Design the lower half of the dry housing in a pool robot that works 3 m down; 20,000 a year. From the robot's centre (y aft) and tread (z up), it stands on the chassis floor at z = 21, over four holes at x = ±95, y = 55 and 120. Ribs on that floor rise to z = 33. Two gearmotors, 37 mm across and 80 mm long, face outward at x = ±112 on the axis y = 113, z = 73.5. Each has a 12 mm pilot 3 mm high, three M3 holes on a 31 mm circle, an 8 mm shaft and 0.75 N m, and needs two 8 x 16 x 5 shaft seals. A 170 x 45 mm board lies at y = 69, z = 48, on six screws at 80 x 35 mm pitch. A flat cover closes the top at z = 120 on a 3 mm O-ring cord. The chassis leaves x = ±140 and, at the rear, y = 136 at the floor, leaning out by 1°, and 150.8 above z = 100.

At 3 m the pressure is 29 kPa. The floor spans 87 mm between walls, so at 3 mm thickness it sees about 0.5 x 0.029 x (87/3)² = 12 MPa, which tough PC-ABS bears easily. It is moulded with the core leaving through the open top; two slides form the seal seats.

The flange carries a groove 4 mm wide and 2.3 mm deep, which squeezes the cord by 23%. All 14 cover screws lie outside it, at most 58 mm apart, so none can leak.

Each motor stands on three low pads, since the wall behind them has draft and would tilt it. The upper two stand 0.2 mm proud and undercut the core by that much. Their flanks slope at 30° to the wall, so the box springs off the core once the slides are out, stretched by only 2 x 0.2 / 225 = 0.2%. Shoulder screws come from outside, through 4.3 mm holes with seats for small O-rings. The seals sit one behind the other in a straight 16 mm bore, in a boss outside the motor's face.

Six posts carry the board. Four feet, 14 mm high, have blind holes from below, so the chassis screws never reach the dry side.

The model, in CadQuery:

```python
"""Motor box."""

import math
import cadquery as cq

WALL = 3
DRAFT = 0.6
BOSS = 9
PILOT = 3.3
SMALL_BOSS = 6.5
SMALL_PILOT = 2.3
AXLE_Y, AXLE_Z = 156, 73.5
MODULE = 2
RING_TEETH = 60
PINION_TEETH = 17
MESH = MODULE * (RING_TEETH - PINION_TEETH) / 2
DRIVE_Y = AXLE_Y - MESH
FLOOR_Z = 18
BOX_Y, BOX_Z, BOX_TOP, BOX_L, BOX_W, BOX_R = 88.7, 35, 120, 230, 93.4, 5
BOX_FLANGE_T = 4.4
CORD_L = 235
CORD_W = 98.4
CORD_R = 9
BOX_FEET = [(s * 95, y) for s in (1, -1) for y in (55, 120)]
BOX_SCREWS = [(x, BOX_Y + s * 56) for s in (1, -1) for x in (-118, -71, -24, 24, 71, 118)] + [(s * 124, BOX_Y - 2) for s in (1, -1)]
MOTOR_X = 112
GEARMOTOR_R = 18.5
MOTOR_PAD = 4.4
MOTOR_SCREW_R = 15.5
MOTOR_SHOULDER = 4
RING_CORD, RING_SEAT = 1.5, 1.9  # the O-ring round each shoulder, and the depth of its seat
SEAL_D = 16
SEAL_T = 5
SEAL_SEATS = (3.5, 9)
BOARD_Y = 69
BOARD_Z = 48
BOARD_HOLES = [(x, y) for x in (-80, 0, 80) for y in (-17.5, 17.5)]
SIDES = (1, -1)  # left, right


def lean(length, degrees=DRAFT):
    return length * math.tan(math.radians(degrees))


def polar(r, degrees):
    return r * math.cos(math.radians(degrees)), r * math.sin(math.radians(degrees))


def post(d, z0, z1, at=(0, 0), draft=DRAFT):
    """A round body, d across at z0, that narrows toward z1 (a negative draft widens it)."""
    start, axis, h = cq.Vector(*at, z0), cq.Vector(0, 0, z1 - z0), abs(z1 - z0)
    if draft:
        return cq.Solid.makeCone(d / 2, d / 2 - lean(h, draft), h, start, axis)
    return cq.Solid.makeCylinder(d / 2, h, start, axis)


def hole(d, z0, z1, at=(0, 0)):
    return post(d, z0, z1, at, 0)


def pilot(d, mouth, floor, at=(0, 0)):
    """A cored hole that a tapping screw or a peg grips in."""
    return post(d + 0.1, mouth, floor, at)


def oblong(length, width, radius):
    return cq.Sketch().rect(length, width).vertices().fillet(radius)


def pad(length, width, radius, z0, z1, at=(0, 0), draft=DRAFT):
    """A rounded block, length x width at z0, that narrows toward z1 (a negative draft widens it)."""
    less = lean(abs(z1 - z0), draft)
    end = oblong(length - 2 * less, width - 2 * less, max(radius - less, 0.3))
    return (
        cq.Workplane("XY", origin=(*at, z0))
        .placeSketch(oblong(length, width, radius), end.moved(cq.Location(cq.Vector(0, 0, z1 - z0))))
        .loft(ruled=True)
    )


def box_body(inset):
    grow = lean(inset, 1) - inset
    return pad(BOX_L + 2 * grow, BOX_W + 2 * grow, BOX_R - inset, BOX_Z + inset, BOX_TOP + bool(inset), (0, BOX_Y), -1)


def box_flange(z0, z1):
    return pad(260, 123, 10, z0, z1, (0, BOX_Y), 1)


def motor_screws(r):
    return [polar(r, a) for a in (30, 150, 270)]


def seal_bore():
    """From the motor's face outward: its pilot, then two shaft seals."""
    end, r = SEAL_SEATS[1] + SEAL_T, SEAL_D / 2
    profile = [(0, -1), (6.05, -1), (6.1, SEAL_SEATS[0]), (r, SEAL_SEATS[0]), (r, end), (r + 0.45, end + 0.5), (0, end + 0.5)]
    return cq.Workplane("XZ").polyline(profile).close().revolve(360, (0, 0, 0), (0, 1, 0)).val()


def seal_boss(start):
    return post(SEAL_D + 5.6, start, SEAL_SEATS[1] + SEAL_T + 0.5)


def screw_seat(shoulder, top, at):
    """A shoulder screw's hole, with the seat of the O-ring that seals round it whatever the screw's torque."""
    return [hole(shoulder + 0.3, -1, top, at), hole(shoulder + 1.6 * RING_CORD, top - RING_SEAT, top + 1, at)]


def motor_place(side):
    return cq.Plane(origin=(side * MOTOR_X, DRIVE_Y, AXLE_Z), xDir=(0, side, 0), normal=(side, 0, 0)).location


def motor_wall(side):
    face = [(side * (MOTOR_X + lean(z - AXLE_Z + GEARMOTOR_R, 0.55)), z) for z in (BOX_Z + 2, AXLE_Z + GEARMOTOR_R)]
    back = [(side * (MOTOR_X + 2), z) for _, z in reversed(face)]
    return cq.Workplane("XZ", origin=(0, DRIVE_Y + 20, 0)).polyline(face + back).close().extrude(39)


floor, groove = BOX_Z + WALL, BOX_TOP - 2.3

box = box_body(0).union(box_flange(BOX_TOP, BOX_TOP - BOX_FLANGE_T))
for at in BOX_SCREWS:
    box = box.union(post(BOSS, BOX_TOP - 14, BOX_TOP - 1, at, -DRAFT))
for at in BOX_FEET:
    box = box.union(post(BOSS, FLOOR_Z + WALL, BOX_Z, at, -DRAFT))
for s in SIDES:
    for body in (hole(42, 2, MOTOR_PAD), seal_boss(MOTOR_PAD)):
        box = box.union(body.moved(motor_place(s)))
box = box.cut(box_body(WALL))

for s in SIDES:  # each motor stands square on three low pads of a wall that has draft
    box = box.union(motor_wall(s))
    for at in motor_screws(MOTOR_SCREW_R):
        box = box.union(post(7.5, 0, 1, at, -60).moved(motor_place(s)))

for x, y in BOARD_HOLES:
    box = box.union(post(SMALL_BOSS, BOARD_Z, floor, (x, BOARD_Y + y), -DRAFT))
    box = box.cut(pilot(SMALL_PILOT, BOARD_Z, floor, (x, BOARD_Y + y)))

cord_plane = cq.Workplane("XY", origin=(0, BOX_Y, groove))
cord_inside = cord_plane.placeSketch(oblong(CORD_L - 4, CORD_W - 4, CORD_R - 2)).extrude(BOX_TOP - groove, combine=False)
cord_outside = cord_plane.placeSketch(oblong(CORD_L + 4, CORD_W + 4, CORD_R + 2)).extrude(BOX_TOP - groove, combine=False)
box = box.cut(cord_outside.cut(cord_inside))

for at in BOX_SCREWS:
    box = box.cut(pilot(PILOT, BOX_TOP, BOX_TOP - 12, at))
for at in BOX_FEET:
    box = box.cut(pilot(PILOT, FLOOR_Z + WALL, BOX_Z, at))
for s in SIDES:
    box = box.cut(seal_bore().moved(motor_place(s)))
    for at in motor_screws(MOTOR_SCREW_R):
        for cutter in screw_seat(MOTOR_SHOULDER, MOTOR_PAD, at):
            box = box.cut(cutter.moved(motor_place(s)))

result = box
```
